An obstacle radar (110 g) and a camera bar (144 g) hang below the nose of a drone and look forward. I need the piece that holds them.

Datum: the middle of the line where their mounting plane meets the flat underside of the nose. The plane runs down and forward, 10° off vertical, so that both units look 10° upward. Each has two M4 threads, 28 mm apart: the radar's 33 mm down the plane, the camera's 87 mm. Their cables leave the back at 33 and 81 mm, on the centre line. The nose has screw posts for 4.2 mm screws at x = ±15, 21 and 59 mm aft, and a cable grommet 18 mm wide, 43 mm aft.

Renters will bump it: allow for 100 N at the lower end. Rain and spray. 300 a year.

Two flat faces at a fixed angle make this a single bend in sheet, laser-cut from 5052. The strip is 46 mm wide, with 67 mm under the nose and 96 mm down the front.

The bump sets the thickness. 100 N at 96 mm is 9.6 N m, and it is worst at the first row of nose screws, where two 4.5 mm holes leave 37 mm of width. At 4 mm thick that is 97 MPa. At 3 mm it would be about 170 MPa, too near this sheet's yield of roughly 190.

The units bolt on from behind through 4.5 mm holes, so either comes off alone. Two 10 mm holes let their cables straight through the plate. A 19 mm hole fits round the grommet, so the top lies flat against the nose. The bend's inside radius equals the thickness.

The model, in build123d:

```python
"""Radar bracket, in the drone's axes: z is up, forward is -y, and the brief's datum lies at (0, -383, 449)."""

import math
from build123d import *

ADD = Mode.ADD
CUT = Mode.SUBTRACT
PLAN, SIDE = Plane.XY, Plane.YZ  # sketches in (x, y) and (y, z)
BOTH = (1, -1)
CLEAR = {3: 3.4, 4: 4.5, 5: 5.5, 6: 6.6, 8: 8.5}
CHIN_Z = 449
CHIN_PORT = (0, -340)
RADAR_Y, RADAR_TILT, RADAR_S, LAMP_S, BRACKET_T = -383, 10, 33, 87, 4
RADAR_SCREWS = [(sx * 14, s) for s in (RADAR_S, LAMP_S) for sx in BOTH]
BRACKET_SCREWS = [(s * 15, y) for s in BOTH for y in (-362, -324)]
RADAR = Pos(0, RADAR_Y, CHIN_Z) * Rot(X=90 - RADAR_TILT) * Rot(Z=180)  # y down the bracket, z forward


def point(place, x=0, y=0, z=0):
    return (place * Pos(x, y, z)).position


def tan(degrees):
    return math.tan(math.radians(degrees))


def outline(corners, radius=0):
    """A polygon; a corner's third number is its own radius."""
    face = Face(Wire.make_polygon([p[:2] for p in corners]))
    for p in corners:
        if r := p[2] if len(p) > 2 else radius:
            face = face.fillet_2d(r, [face.vertices().sort_by_distance(p[:2])[0]])
    return face


def pad(face, start, end, draft=0, on=PLAN, mode=ADD):
    """Extrudes a sketch from start to end; with draft it narrows toward the end."""
    face, along = on.offset(start) * face, on.z_dir * math.copysign(1, end - start)
    return extrude(face if face.normal_at().dot(along) > 0 else -face, abs(end - start), taper=draft, mode=mode)


def post(spots, d, start, end, draft=0, on=PLAN, mode=ADD):
    """Round bosses of diameter d at start; with draft they narrow toward the end."""
    h, along = abs(end - start), on.z_dir * math.copysign(1, end - start)
    planes = [Plane(on.from_local_coords((*p, start)), x_dir=on.x_dir, z_dir=along) for p in spots]
    add([Solid.make_cone(d / 2, d / 2 - h * tan(draft), h, p) if draft else Solid.make_cylinder(d / 2, h, p) for p in planes], mode=mode)


def hole(spots, d, start, end, draft=0, on=PLAN):
    post(spots, d, start, end, draft, on, CUT)


def folded(path, t, width):
    """Sheet bent to an inside radius of one thickness: path (y, z) is one face, the metal lies to its left."""
    p = [Vector(c) for c in path]
    runs = [(b - a).normalized() for a, b in zip(p, p[1:])]
    near, far = [], []
    for c, a, b in zip(p, runs[:1] + runs, runs + runs[-1:]):
        bend = a.cross(b).Z
        q = c + Vector(-a.Y - b.Y, a.X + b.X) * (t / (1 + a.dot(b)))
        radii = (0, 0) if abs(bend) < 1e-9 else (2 * t, t) if bend > 0 else (t, 2 * t)
        near.append((c.X, c.Y, radii[0]))
        far.append((q.X, q.Y, radii[1]))
    pad(outline(near + far[::-1]), -width / 2, width / 2, on=SIDE)


RADAR_PATH = [(-316, CHIN_Z), (RADAR_Y, CHIN_Z), (point(RADAR, y=LAMP_S + 9).Y, point(RADAR, y=LAMP_S + 9).Z)]

with BuildPart() as bracket:
    folded(RADAR_PATH, BRACKET_T, 46)
    hole(BRACKET_SCREWS, CLEAR[4], CHIN_Z, CHIN_Z - BRACKET_T)
    hole([CHIN_PORT], 19, CHIN_Z, CHIN_Z - BRACKET_T)
    hole(RADAR_SCREWS, CLEAR[4], 0, -BRACKET_T, on=Plane(RADAR))
    hole([(0, RADAR_S), (0, LAMP_S - 6)], 10, 0, -BRACKET_T, on=Plane(RADAR))

result = bracket.part
```
